Job: to lead the magnetic flux of a flow meter's coil from the yoke to a pole shoe, and to hold the two at their distance.

Datum: the shoe's face on the coil side.
- The shoe is a 14 × 16 mm steel plate, 1.5 mm thick. It has a 3 mm hole, countersunk at 90° to 4.4 mm on its far face. That face is bedded flat on a plastic tube, so nothing may stand out of it.
- The yoke's inner face lies at 11 mm. An M3 screw comes through it and reaches up to 4.2 mm further in.
- The coil's bobbin has an 8.2 mm bore.
- The field under the shoe is about 12 mT, and it reverses 25 times a second.
- Dew can form nearby.
- 4,000 a year.

Flux decides the material, and here it is small: 12 mT over 14 × 16 mm is 2.7 µWb. Round the screw hole the core still has 43 mm², so it runs at some 60 mT before leakage, far from saturation. Plain S235, annealed after turning so that it reverses easily, is enough. Thin zinc keeps off rust.

The body is 8 mm across to fill the bobbin's bore, and 11 mm long, so the yoke lands squarely on its end.

At the shoe a 3 mm pin passes through the plate and is riveted into the countersink. The head spreads to 4.4 mm and finishes flush, so the shoe can lie flat on the tube. An M3 countersunk head is 1.65 mm high, too much for the 1.5 mm plate.

The M3 hole at the other end is 7.5 mm deep, which leaves room below the screw's 4.2 mm and solid metal above the pin.

CAD program (build123d, mm):

```python
"""Core."""

from build123d import *

IRON_T = 1.5
CORE_D, CORE_L, CORE_PIN, RIVET_HEAD, CORE_TAP = 8, 11, 3, 4.4, 7.5
UP = (Align.CENTER, Align.CENTER, Align.MIN)
DOWN = (Align.CENTER, Align.CENTER, Align.MAX)

with BuildPart() as core:
    Cylinder(CORE_PIN / 2, IRON_T, align=DOWN)
    with Locations((0, 0, -IRON_T)):  # riveted flush in the shoe
        Cone(RIVET_HEAD / 2, CORE_PIN / 2, (RIVET_HEAD - CORE_PIN) / 2, align=UP)
    Cylinder(CORE_D / 2, CORE_L, align=UP)
    with Locations((0, 0, CORE_L)):
        Hole(3 / 2, CORE_TAP)

result = core.part
```
